- Push cap over a key switch on a heat sealer's control panel. One moves the drawer, the other starts the run; both are the same.
- Heights from the panel's face, outwards positive.
- Key switch stem: 3.5 mm across, its end at +0.5 mm. The switch's body, 6 mm square, ends at -9.4 mm.
- Panel: slightly bowed, its back at -2.8 to -3.4 mm, with a hole of 14.8 mm round the stem's axis. The panel is put on over the caps, which already sit on their stems.
- Motion: 0.3 mm inwards at 2.6 N; the switch returns the cap.
- The cap must stand proud enough to be felt through a glove, must not jam in the hole when pressed off centre, and must not come out when pulled.
- Ambient below 60 °C; wiped with alcohol.
- 3,000 a year, two per machine.

Pulling must not remove the cap, yet it should need no fastener. So the panel traps it. At 3,000 a year it is an injection moulding, in ABS.

- **Cap:** 14 mm across, standing 2.5 mm above the face with a 1 mm rounded edge. Clearance in the hole is 0.4 to 0.5 mm all round, so an off-centre push does not jam it.
- **Flange:** 17 mm across and 1 mm thick, at the cap's lower end. It overlaps the hole's edge by 1.1 mm a side. At rest it lies 0.8 to 1.4 mm behind the panel, so it never holds the key down.
- **Socket:** 3.8 mm bore, 3 mm deep, in a wall of at least 1.1 mm. Three pointed ribs along it, 0.3 mm wide at the root and with their crests on a 3.44 mm circle, grip the 3.5 mm stem. A pulled cap meets the panel all round by 1.4 mm, with 1.6 mm of stem still gripped. A plain 3.44 mm bore would be too tight: 0.06 mm is 1.7% of the stem, and in a closed ring of ABS (2,300 MPa) that makes a pressure of about 13 MPa and a lasting hoop stress of about 27 MPa, too much for ABS near alcohol. Over 33 mm² and at a friction of 0.3 the cap would take over 100 N to push on, all of it through a small key switch. With the ribs only the crests are crushed, each to a strip about 0.05 mm wide and 3 mm long. At some 90 MPa that is 13 N a rib, so the push is about 12 N. The ribs bend the wall by about 11 MPa, a strain of 0.5%, which ABS bears when it is wiped.
- **Hollow:** the top is 2 mm and the side 1.5 mm thick. The lower end stays 4.2 mm above the switch's body, far more than the 0.3 mm stroke.

The model, in FreeCAD:

```python
"""Button."""

import FreeCAD as App
import Part
from FreeCAD import Vector

BUTTON_D = 14
BUTTON_H = 2.5
BUTTON_SUNK = 5.2
CAP_WALL = 2
STEM_D = 3.5
GRIP = 0.06
BORE_D = 3.8
RIBS = 3
RIB_W = 0.3


def button_body():
    floor = Vector(0, 0, -BUTTON_SUNK)
    body = Part.makeCone(BUTTON_D / 2, BUTTON_D / 2 - 0.15, BUTTON_H + BUTTON_SUNK, floor)
    rim = [e for e in body.Edges if abs(e.CenterOfMass.z - BUTTON_H) < 1e-4]
    body = body.makeFillet(1, rim)
    flange = Part.makeCylinder(BUTTON_D / 2 + 1.5, 1, floor)
    return body.fuse(flange).removeSplitter()


def button_hollow():
    depth = BUTTON_H + BUTTON_SUNK - CAP_WALL
    top = BUTTON_H - CAP_WALL
    stem_end = Vector(0, 0, top - 3)
    hollow = Part.makeCone(BUTTON_D / 2 - 1.5, BUTTON_D / 2 - 1.65, depth, Vector(0, 0, top - depth))
    stem = Part.makeCone(BORE_D / 2 + 1.1, BORE_D / 2 + 1.2, 3, stem_end)
    bore = Part.makeCylinder(BORE_D / 2, 3, stem_end)
    # Only the crests of these ribs grip the key's stem. Each is drawn twice as high and wide, so that its root lies in the wall
    crest = (STEM_D - GRIP) / 2
    root = BORE_D - crest
    points = [Vector(x, y, stem_end.z) for x, y in ((crest, 0), (root, -RIB_W), (root, RIB_W), (crest, 0))]
    rib = Part.Face(Part.makePolygon(points)).extrude(Vector(0, 0, 3))
    for _ in range(RIBS):
        bore = bore.cut(rib)
        rib.rotate(Vector(0, 0, 0), Vector(0, 0, 1), 360 / RIBS)
    return hollow.cut(stem.cut(bore))


body = button_body()
hollow = button_hollow()

result = body.cut(hollow).removeSplitter()
Part.show(result)
```
